The backbone of a grinding carriage: it runs along horizontal guides and carries a vertical feed on its front.

Datum: carriage middle, traverse screw height, plate's back face.
- Behind: four guide blocks at (±72, ±115), M6 holes 35 x 35. The screw's axis is 15 mm behind; its nut and the nut's housing reach 26 mm forward of the axis, from x = -21 to 36, ±33 high. The housing bolts on at heights ±45. End-stop brackets bolt on at x = ±83; bellows cuffs, 52 mm in diameter, start at x = ±93.
- In front: two vertical rails at x = ±72, M6 at 60 mm pitch from -132 to 108; a feed stop below -99; a feed bearing block, 88 mm wide, from 147 to 197.
- On top: the reducer's deck at 278.
- On the left edge, x = -100: two limit switches at heights -78 and 138, each on two M3 screws 10.5 mm apart, which reach 5 mm into the plate.

Design for 5 kN of thrust from the feed screw, 102 mm in front. Five a year.

Both faces carry guides, so this is one plate, laser-cut from 12 mm and ground to 11.5 mm, then drilled in a jig and zinc plated.

Steel grade follows from the neck that holds the feed bearing. 5 kN acts 96 mm from the plate's middle: 481 N m. At the bearing block's lower screws about 82 mm of metal remains, so the stress is 481,000 / (82 x 11.5² / 6) = 266 MPa. S235 would yield; S355 does not.

The body is 200 mm wide for the blocks and narrows to 96 mm above them, with 10 mm fillets. A window of 66 x 70 mm lets the nut reach into the plate. Notches 7 mm deep clear the bellows' cuffs.

Screws for the blocks, housing and brackets are counterbored 6.5 mm, so their heads stay below the front face. The top edge is milled square and holds the deck with three M6 screws and two dowels.

The left edge is tapped M3, 9 mm deep, for the limit switches. After 5 mm the upper switch's lower hole runs into a block screw's counterbore, whose floor would catch the drill on one side. So that counterbore is cut only after the M3 hole is tapped, and the thread keeps the full 5 mm that the switch's screw needs. That screw may reach no more than 5 mm into the plate: the block screw's head starts at 5.5 mm.

The part in FreeCAD (millimetres):

```python
"""Carriage plate, drawn flat: x along the guides, y up from the traverse screw's height, z from the back face to the front.

SCREW_Z, NECK_TOP and the like are heights over the floor; less SCREW_Z, they are heights on the plate.
"""

import math

import FreeCAD as App
import Part
from FreeCAD import Vector

RAIL_PITCH = 60
BLOCK_HOLES = 35
SCREW_Z = 538
X_RAIL_HALF = 115
BELLOWS_CUFF_D = 46
BELLOWS_CUFF_L = 7
BELLOWS_CUFF_T = 3
GRINDING = 0.5
PLATE_T, PLATE_W = 12 - GRINDING, 200
CARRIAGE_BOTTOM, CARRIAGE_SHOULDER, NECK_W, NECK_TOP = 385, 690, 96, 816
BLOCK_X = 72  # traverse blocks and feed rails, from the carriage's middle
Z_RANGE = (-75, 5)
Z_RAIL_START = 371
Z_RAIL_HOLES = [35 + RAIL_PITCH * k for k in range(5)]
BK_Z = 685
HOUSING_H = 66
BRACKET_T, BRACKET_X = 20, PLATE_W / 2 - BELLOWS_CUFF_L  # to its outer face; the bellows' cuffs lie in notches of the carriage plate
DOWEL_D = 5
DOWEL_IN = 9
Z_SENSORS = (460, 676)
STOP_SCREW_Z = 520
STOP_BLOCK_H = 40
X, Y, Z = Vector(1, 0, 0), Vector(0, 1, 0), Vector(0, 0, 1)
PITCH = {3: 0.5, 4: 0.7, 5: 0.8, 6: 1, 8: 1.25, 10: 1.5, 12: 1.75, 16: 2}
CLEARANCE = {3: 3.4, 4: 4.5, 5: 5.5, 6: 6.6, 8: 9, 10: 11}
CAP_HEAD = {3: 5.5, 4: 7, 5: 8.5, 6: 10, 8: 13, 10: 16}
COUNTERBORE = {4: 8, 5: 9, 6: 11, 8: 14, 10: 17}


def grid(xs, ys, z=0):
    return [(x, y, z) for x in xs for y in ys]


def bores(kind, d, points, along, depth, blind=False, sink=0):
    """Holes of one kind: ream, tap or sunk (counterbored for a cap screw)."""
    return [(kind, d, Vector(*p), along, depth, blind, sink) for p in points]


def tap_drill(d):
    return round(d - PITCH[d] + 0.001, 1)


def bore(solid, holes):
    """Cuts the holes from the solid."""
    cutters = []
    for kind, d, at, along, depth, blind, sink in holes:
        r, end = d / 2, depth
        if kind == "sunk":
            r = CLEARANCE[d] / 2
            wall = [(COUNTERBORE[d] / 2, 0), (COUNTERBORE[d] / 2, sink), (r, sink), (r, depth)]
        else:
            wall = [(r, 0), (r, depth)]
        if kind == "tap" and blind:
            r = tap_drill(d) / 2
            end = depth + 3 * PITCH[d]
            wall += [(r, depth), (r, end)]
        tip = end + 0.6 * r if blind else end
        profile = Part.makePolygon([Vector(a, 0, b) for a, b in [(0, 0), *wall, (0, tip), (0, 0)]])
        cutter = Part.Face(profile).revolve(Vector(0, 0, 0), Z, 360)
        cutter.Placement = App.Placement(at, App.Rotation(Z, along))
        cutters.append(cutter)
    return solid.cut(cutters)


def dowel_seats(points, along, depth=DOWEL_IN + 2, blind=True):
    """Reamed for a dowel to be pressed in."""
    return bores("ream", DOWEL_D - 0.02, points, along, depth, blind)


def outline(corners):
    """A face through right-angled corners (x, y) or (x, y, radius)."""
    points = [Vector(c[0], c[1], 0) for c in corners]
    bends = []  # start, middle and end of each corner's arc
    for i, c in enumerate(corners):
        p = points[i]
        r = c[2] if len(c) == 3 else 0
        u = (points[i - 1] - p).normalize()
        v = (points[(i + 1) % len(points)] - p).normalize()
        bends.append((p + u * r, p + (u + v) * (r * (1 - math.sqrt(0.5))), p + v * r))
    edges = []
    for i, (start, middle, end) in enumerate(bends):
        edges.append(Part.LineSegment(bends[i - 1][2], start).toShape())
        if len(corners[i]) == 3:
            edges.append(Part.Arc(start, middle, end).toShape())
    return Part.Face(Part.Wire(edges))


def oblong(x0, x1, y0, y1, r):
    return outline([(x, y, r) for x, y in ((x0, y0), (x1, y0), (x1, y1), (x0, y1))])


def mirrored(half):
    """The corners of a symmetric outline, from those on its right side, bottom to top."""
    return [*half, *((-c[0], *c[1:]) for c in reversed(half))]


SENSOR_HOLES = 10.5


def block_pattern(centres, along_x, along_y, z):
    return [p for x, y, _ in centres for p in grid((x - along_x / 2, x + along_x / 2), (y - along_y / 2, y + along_y / 2), z)]


X_BLOCKS = grid((-BLOCK_X, BLOCK_X), (-X_RAIL_HALF, X_RAIL_HALF))
RISER_H, DECK_SCREWS_X, EAR_Z, BRACKET_SCREWS_Z = 50, (-34, 0, 34), 45, (-39, -23, 23, 39)
DECK_DOWELS_X, RISER_DOWELS_X = (-17, 17), (-30, 30)
STOP_BLOCK_Z = STOP_SCREW_Z + Z_RANGE[0] - CAP_HEAD[8] / 2  # its top
RISER_BOLTS = grid((-15, 15), (11, RISER_H - 11))
STOP_BLOCK_SCREWS = grid((0,), (-11, 11 - STOP_BLOCK_H))
X_BLOCK_SCREWS = bores("sunk", 6, block_pattern(X_BLOCKS, BLOCK_HOLES, BLOCK_HOLES, PLATE_T), -Z, PLATE_T, sink=6.5)
HOUSING_SCREWS = bores("sunk", 6, grid((-10, 10), (-EAR_Z, EAR_Z), PLATE_T), -Z, PLATE_T, sink=6.5)
BRACKET_SCREWS = bores("sunk", 6, grid([s * (BRACKET_X - BRACKET_T / 2) for s in (-1, 1)], BRACKET_SCREWS_Z, PLATE_T), -Z, PLATE_T, sink=6.5)
CARRIAGE_DOWELS = (dowel_seats(grid(RISER_DOWELS_X, (BK_Z + RISER_H / 2 - SCREW_Z,), PLATE_T), -Z, PLATE_T, blind=False)
                   + dowel_seats(grid(DECK_DOWELS_X, (NECK_TOP - SCREW_Z,), PLATE_T / 2), -Y))
CARRIAGE_HOLES = (X_BLOCK_SCREWS + HOUSING_SCREWS + BRACKET_SCREWS + CARRIAGE_DOWELS
                  + bores("tap", 6, grid((-BLOCK_X, BLOCK_X), [Z_RAIL_START + z - SCREW_Z for z in Z_RAIL_HOLES], PLATE_T), -Z, PLATE_T)
                  + bores("tap", 8, [(x, z + y - SCREW_Z, PLATE_T) for z, points in ((BK_Z, RISER_BOLTS), (STOP_BLOCK_Z, STOP_BLOCK_SCREWS)) for x, y, _ in points], -Z, PLATE_T)
                  + bores("tap", 6, grid(DECK_SCREWS_X, (NECK_TOP - SCREW_Z,), PLATE_T / 2), -Y, 14, blind=True)
                  + bores("tap", 3, [(-PLATE_W / 2, z + s * SENSOR_HOLES / 2 - SCREW_Z, PLATE_T / 2) for z in Z_SENSORS for s in (-1, 1)], X, 9, blind=True))  # the upper switch's lower hole is tapped before the block screw's counterbore is cut across it

w, shoulder, notch = PLATE_W / 2, CARRIAGE_SHOULDER - SCREW_Z, BELLOWS_CUFF_D / 2 + BELLOWS_CUFF_T
plate = outline(mirrored([(w, CARRIAGE_BOTTOM - SCREW_Z, 2), (w, -notch), (BRACKET_X, -notch, 2), (BRACKET_X, notch, 2), (w, notch), (w, shoulder, 2),
                          (NECK_W / 2, shoulder, 10), (NECK_W / 2, NECK_TOP - SCREW_Z)])).extrude(Z * PLATE_T)
window = oblong(-25, 41, -HOUSING_H / 2 - 2, HOUSING_H / 2 + 2, 3).extrude(Z * PLATE_T)  # room for the ball nut

result = bore(plate.cut(window), CARRIAGE_HOLES).removeSplitter()
Part.show(result)
```
